In a toy's cell bay, this part joins two AA cells in series at one end wall and carries up to 1.5 A. Measured from the point midway between the cells' axes, the axes lie 7.35 mm to either side. One cell presents its plus pole, 5.1 mm across and 1.2 mm proud of the cell's shoulder; the other is met by a 5.4 mm coil spring, soldered to this part. The part slides sideways into grooves 0.8 mm wide. Their floors lie 4.7 mm below and 7.5 mm above the axes at the middle, and close in by about 0.1 mm each toward the sides. The grooves' lips stand 1.9 mm off the wall, and the upper one overlaps the cell's shoulder. The bay is 29.8 mm wide. We need 100,000 a year, for indoor use.

One strip has to reach both cells, stay in its grooves and touch a pole that the lips would otherwise keep away. I stamp it from 0.3 mm DC01 steel, nickel plated so that it solders and keeps a clean contact.

The plate is 28.8 x 11.6 mm. A flat plate would fail at the plus pole: the pole is only 1.2 mm long, so the cell's shoulder would meet the lip, 1.9 mm off the wall, before the pole reached the metal. An embossed button, 0.9 mm high and 5.4 mm across its top, closes that gap. The other side stays flat as a seat for the spring.

Near each end, a barb on either edge stands 0.23 mm out. Tip to tip they measure 12.06 mm, slightly more than the groove has left there, so they bite at the end of the push. A 1.5 mm hole is punched beside the spring's seat.

CAD program (build123d, mm):

```python
"""Bridge contact."""

import math
from build123d import *

CELL_X = 7.35
CELL_Z = 26.6
STRIP, CONTACT_WIDE, CONTACT_Z, CONTACT_HOLE = 0.3, 14.1, (22.2, 33.8), (2.2, 31.8, 1.5)
CONTACT_BARB = (1.6, 0.23)
BUTTON_D, BUTTON_HIGH = 5.4, 0.9  # diameter of the button's top, and its height above the plate
SUBTRACT = Mode.SUBTRACT


def outline(corners, grow=0.0):
    """A polygon of corners (a, b) or (a, b, radius), grown all round."""
    points = [Vector(c[0], c[1]) for c in corners]
    hand = math.copysign(1, sum(a.cross(b).Z for a, b in zip(points, points[1:] + points[:1])))
    bends = []
    for k, corner in enumerate(corners):
        a, b = (points[k] - points[k - 1]).normalized(), (points[(k + 1) % len(points)] - points[k]).normalized()
        tip = points[k] + (a + b).cross(Vector(0, 0, hand)) * (grow / (1 + a.dot(b)))
        radius = max(corner[2] + grow * math.copysign(1, a.cross(b).Z * hand), 0.2) if len(corner) > 2 else 0
        half = math.acos(a.dot(b)) / 2
        bends.append((tip - a * (radius * math.tan(half)), tip + (b - a).normalized() * (radius / math.cos(half) - radius), tip + b * (radius * math.tan(half)), radius))
    edges = []
    for bend, after in zip(bends, bends[1:] + bends[:1]):
        if bend[3]:
            edges.append(Edge.make_three_point_arc(*bend[:3]))
        edges.append(Edge.make_line(bend[2], after[0]))
    return Wire(edges)


def contact_plate(wide):
    """Near each end, a barb on either edge bites into the floor of its groove."""
    (low, high), (at, tall), end = (z - CELL_Z for z in CONTACT_Z), CONTACT_BARB, wide / 2
    edge = [(end - at - 0.3, 0), (end - at - 0.2, tall), (end - at + 0.2, tall), (end - 0.6, 0), (end, 0, 0.3)]
    half = [(x, low - out, *radius) for x, out, *radius in edge] + [(x, high + out, *radius) for x, out, *radius in edge[::-1]]
    return half + [(-x, *rest) for x, *rest in half[::-1]]


def make_contact(wide, button_x, holes):
    """A plate with an embossed button for one cell, and round holes. The bridge has one hole, and no lead is joined to it."""
    cone = lambda z: Solid.make_cone(BUTTON_D / 2 + BUTTON_HIGH, BUTTON_D / 2, BUTTON_HIGH, Plane((button_x, 0, z)))
    with BuildPart() as p:
        with BuildSketch():
            add(Face(outline(contact_plate(wide))))
            with Locations(*holes):
                Circle(CONTACT_HOLE[2] / 2, mode=SUBTRACT)
        extrude(amount=STRIP)
        add(cone(STRIP))
        add(cone(0), mode=SUBTRACT)
    return p.part


LEAD_HOLES = [(way * (CELL_X - CONTACT_HOLE[0]), CONTACT_HOLE[1] - CELL_Z) for way in (1, -1)]
BRIDGE_CONTACT = (CONTACT_WIDE + 2 * CELL_X, -CELL_X, LEAD_HOLES[:1])

result = make_contact(*BRIDGE_CONTACT)
```
